A rover's scoop has two jaws, geared together and moved by one servo. Design the body that holds the servo, both jaws' axes and the fork of the wrist.

Coordinates: x across the jaws, y toward the lips, z up from the underside of the servo's ears. The jaws turn at x = ±13, y = 0. The servo's output is at +13. Its body is 40.4 x 20 mm, centred on x = 2.9, and rises to z = 10; its ears are 2.5 mm thick, with M3 holes 49.5 x 10 mm apart. The horn, 20 mm across, ends at z = 17. The other jaw turns on a bush held by an M3 screw and bears at z = 16.

The fork meets the back with two M3 screws at x = ±12, z = 7. The scoops' back edges lie at y = 26, run 26 mm wide, and swing out 40°.

Load: 90 N along x at the lips, y = 72. Two a year.

Gear centres, servo and fork must keep their places under 90 N, so I mill one block of 6061, 62 x 32 x 13.5 mm. Servo pocket, horn hole and servo threads are cut from below in one set-up.

The servo goes in from below, with its ears against the underside. The pocket is 41.5 x 21 mm and ends 0.5 mm above the servo. The horn has a 20.6 mm hole. The roof is 5.5 mm thick and holds the thread of the second jaw's pivot, at z = 16.

The back stands at y = -19, which leaves 8.5 mm of wall for the fork's threads. The lips' 90 N makes 8.2 N m there, at most 340 N in one M3 screw at 24 mm spacing.

The front wall is only 2.5 mm and ends at y = 13. With the jaw fully open, the scoop's edge passes its rounded corner by 3.8 mm.

The part in CadQuery (millimetres):

```python
"""Palm."""

import cadquery as cq

SERVO_L = 40.4
SERVO_UP = 10
SERVO_AX = 10.1
SERVO_EAR_T = 2.5
SERVO_HOLES = (49.5, 10)
SERVO_MID = SERVO_AX - SERVO_L / 2
SERVO_SCREWS = [(SERVO_MID + a * SERVO_HOLES[0] / 2, b * SERVO_HOLES[1] / 2) for a in (1, -1) for b in (1, -1)]
SERVO_WINDOW = (41.5, 21, 2)
HORN_D = 20
FINE_M = 1
SERVO_PINION_N = 26
FORK_SCREW = 12
JAW_X = FINE_M * SERVO_PINION_N / 2
PALM_BACK = 19
PALM_FRONT = 13
PALM_ENDS = (-28, 34)
PALM_TOP = 16
PALM_SCREW_Z = 7
PALM_HORN_HOLE, PALM_ROOF = HORN_D + 0.6, SERVO_UP + 0.5

PALM_SERVO_SCREWS = [(JAW_X + x, y) for x, y in SERVO_SCREWS]

window = (
    cq.Workplane("XY", origin=(JAW_X + SERVO_MID, 0, SERVO_EAR_T))
    .rect(SERVO_WINDOW[0], SERVO_WINDOW[1])
    .extrude(PALM_ROOF - SERVO_EAR_T)
    .edges("|Z")
    .fillet(SERVO_WINDOW[2])
)

palm = (
    cq.Workplane("XY", origin=(sum(PALM_ENDS) / 2, (PALM_FRONT - PALM_BACK) / 2, SERVO_EAR_T))
    .rect(PALM_ENDS[1] - PALM_ENDS[0], PALM_FRONT + PALM_BACK)
    .extrude(PALM_TOP - SERVO_EAR_T)
    .edges("|Z")
    .fillet(3)
    .cut(window)
)
palm = (
    palm.faces(">Z")
    .workplane(origin=(0, 0, 0))
    .pushPoints([(JAW_X, 0)])
    .hole(PALM_HORN_HOLE, PALM_TOP - SERVO_UP)
)
palm = (
    palm.faces(">Z")
    .workplane(origin=(0, 0, 0))
    .pushPoints([(-JAW_X, 0), *PALM_SERVO_SCREWS])
    .hole(3, PALM_TOP - SERVO_EAR_T)
)
palm = (
    palm.faces("<Y")
    .workplane(origin=(0, 0, PALM_SCREW_Z))
    .pushPoints([(end * FORK_SCREW, 0) for end in (1, -1)])
    .hole(3, PALM_BACK - SERVO_WINDOW[1] / 2)
)

result = palm
```
